- Driven pulley that brings a 5.5 kW motor's power to the cones of a wire drawing machine.
- The motor runs at 1,450 rpm with a pulley of 100 pitch diameter; the cone shaft must turn at 906 rpm.
- Three SPZ 1600 belts, 12 mm apart, on centres of 595 mm.
- Full motor power gives 58 N·m at this shaft.
- Shaft: 35 mm, with a key 10 x 8 x 32 to DIN 6885 that stands 3 mm out of it.
- Along the shaft, measured from the sprocket's rear face: the belts' middle is at 20 mm, and an end washer clamps the pulley at 40 mm.
- A sheet shield stands 97 mm to each side of the axis, and 6 mm in front of the sprocket's rear face.
- Some chain oil in the air. The machine runs for whole shifts.
- We build 40 a year.

The speeds fix the size: 100 x 1,450/906 = 160 mm pitch diameter. The rim is 164 mm across and clears the shield by 97 - 82 = 15 mm.

I turn it from continuously cast iron bar. At 40 a year that needs no pattern, and iron wears well under belts. Grooves and bore are cut in one chucking, so they run true to each other.

The three grooves have 38° flanks and lie at 8, 20 and 32 mm, symmetrical in a 40 mm width. That width also fills the space between sprocket and end washer, so the pulley is a plain disc without a separate hub.

The key passes 58 N·m / 17.5 mm = 3,300 N. On 3 x 22 mm of straight flank that is 50 MPa, which the iron bears easily.

Six 22 mm holes on a 94 mm circle take out about 0.65 kg. They leave 13 mm of iron under the grooves and 15 mm outside the keyway.

The part in CadQuery (millimetres):

```python
"""Cone pulley."""

import math
import cadquery as cq

B6207 = (35, 72, 17)
HUB_L = 40
CONE_PULLEY_D = 160
GROOVE_PITCH = 12
GROOVE_ANGLE = 38
PULLEY_HOLES = (22, 94, 6)  # the large pulley is lightened by holes: size, circle, number


def tan(degrees):
    return math.tan(math.radians(degrees))


KEYS = {30: (8, 7, 4, 3.3), 35: (10, 8, 5, 3.3), 38: (10, 8, 5, 3.3)}  # DIN 6885: width, height, depths in the shaft and in the hub


def wedge_half_width(above_pitch):
    return 4.25 + above_pitch * tan(GROOVE_ANGLE / 2)  # V pulley SPZ


def v_pulley(pitch_d, bore, length):
    rim, root, grooves = pitch_d + 4, pitch_d - 18, []
    for z in (length / 2 + k * GROOVE_PITCH for k in (-1, 0, 1)):
        grooves += [(rim, z - wedge_half_width(2)), (root, z - wedge_half_width(-9)), (root, z + wedge_half_width(-9)), (rim, z + wedge_half_width(2))]
    # Half the section, from (diameter, z) corners, with its chamfers
    section = [
        (bore + 2, 0), (rim - 1, 0), (rim, 0.5),
        *grooves,
        (rim, length - 0.5), (rim - 1, length), (bore, length), (bore, 1),
    ]
    key_width, key_reach = KEYS[bore][0], bore / 2 + KEYS[bore][3]
    keyway = cq.Workplane("XY").center(key_reach / 2, 0).rect(key_reach, key_width).extrude(length)
    return (
        cq.Workplane("XZ")
        .polyline([(d / 2, z) for d, z in section])
        .close()
        .revolve(360, (0, 0), (0, 1))
        .cut(keyway)
    )


hole_d, hole_circle, hole_count = PULLEY_HOLES
holes = (
    cq.Workplane("XY")
    .polarArray(hole_circle / 2, 0, 360, hole_count)
    .circle(hole_d / 2)
    .extrude(HUB_L)
)

result = v_pulley(CONE_PULLEY_D, B6207[0], HUB_L).cut(holes)
```
